This conductor links a breaker's lower cable terminal to the bimetal and carries 63 A; an M6 screw presses on its front face with 2.9 kN while a cage with a 10.2 mm wide window draws the cable up behind it, and the cable may be pulled with 200 N. Taking the screw's axis and that front face as datum, the end shield stands 6.5 mm outward, and the base has a groove 14.4 mm across at 7.7 to 10.5 mm inward, crossing a slot 10.7 mm wide; 12 to 13 mm inward its floor is 2.8 mm back. The bimetal's lower face lies 16.8 mm inward, its foot running from 18 to 25.3 mm back with 2.3 mm of room under it; in front it bends up to 1 mm toward the strap, and a screw 19.5 mm back must tilt the foot by flexing this part. Yearly need: 300,000.

The current has to turn from the terminal down to the bimetal's foot, so a copper strip is blanked and bent into an L. Its section of 9.6 × 2 = 19.2 mm² carries 63 A at 3.3 A/mm². The width passes the cage's window with 0.3 mm at each side, and the thickness fits the 2.3 mm behind the foot.

Ears 14 mm across sit in the base's groove, so a pulled cable does not load the bimetal. About 1.6 mm of each ear bears on the groove's wall: 200 / (2 × 1.6 × 2) = 31 N/mm².

The long leg leans 5 degrees away from the bimetal and stands about 1.3 mm off near the front, which leaves the hot strip room to bend. Its last 7.3 mm lies flat against the foot for brazing.

The strap's back is 0.8 mm clear of the slot's floor, so the adjusting screw can bow it. The main bend has a 1.6 mm inside radius, near one thickness.

CAD program (FreeCAD, mm):

```python
"""Load strap, drawn in the breaker's axes.

The screw's axis is at y = -43 and the front face at z = 34; outward is -y and back is -z.
"""

import math

import FreeCAD as App
import Part
from FreeCAD import Vector

PLAY = 0.2
FLOOR = 8.5
STRAP_W, STRAP_T, STRAP_R, STRAP_Z, STRAP_END = 9.6, 2, 1.6, 33, 48.5
EAR_W, EAR_Y = 14, (32.5, 35.3)  # wedged in a groove of the base, they take the cable's push and pull
STRAP_BACK = STRAP_Z - STRAP_T / 2
BIMETAL_Y = -26.2
BIMETAL_ROOT = 16
FOOT = FLOOR + PLAY
# (z, y) points
LOAD_PATH = [(STRAP_Z, -STRAP_END), (STRAP_Z, -28.7), (BIMETAL_ROOT, BIMETAL_Y - 1), (FOOT, BIMETAL_Y - 1)]


def strip(path, thickness, radius, width):
    """Strip bent along a centre line, half its width to each side of x = 0."""
    points = [Vector(-width / 2, y, z) for z, y in path]
    directions = [(b - a).normalize() for a, b in zip(points, points[1:])]
    middle_radius = radius + thickness / 2

    # Points of the centre line, each with the direction of travel there
    stations = [(points[0], directions[0])]
    for corner, before, after in zip(points[1:-1], directions, directions[1:]):
        half_turn = before.getAngle(after) / 2
        reach = middle_radius * math.tan(half_turn)
        inward = (after - before).normalize()
        middle = corner + inward * (middle_radius / math.cos(half_turn) - middle_radius)
        stations += [
            (corner - before * reach, before),
            (middle, (before + after).normalize()),
            (corner + after * reach, after),
        ]
    stations.append((points[-1], directions[-1]))

    # Out along one side and back along the other
    out = [p - Vector(1, 0, 0).cross(d) * (thickness / 2) for p, d in stations]
    back = [p + Vector(1, 0, 0).cross(d) * (thickness / 2) for p, d in reversed(stations)]
    edges = []
    for side, other in ((out, back), (back, out)):
        edges.append(Part.LineSegment(side[0], side[1]).toShape())
        for i in range(1, len(side) - 1, 3):
            edges.append(Part.Arc(side[i], side[i + 1], side[i + 2]).toShape())
            edges.append(Part.LineSegment(side[i + 2], side[i + 3]).toShape())
        edges.append(Part.LineSegment(side[-1], other[0]).toShape())

    section = Part.Face(Part.Wire(edges))
    return section.extrude(Vector(width, 0, 0))


strap = strip(LOAD_PATH, STRAP_T, STRAP_R, STRAP_W)
ears = Part.makeBox(EAR_W, EAR_Y[1] - EAR_Y[0], STRAP_T, Vector(-EAR_W / 2, -EAR_Y[1], STRAP_BACK))

result = strap.fuse(ears).removeSplitter()
Part.show(result)
```
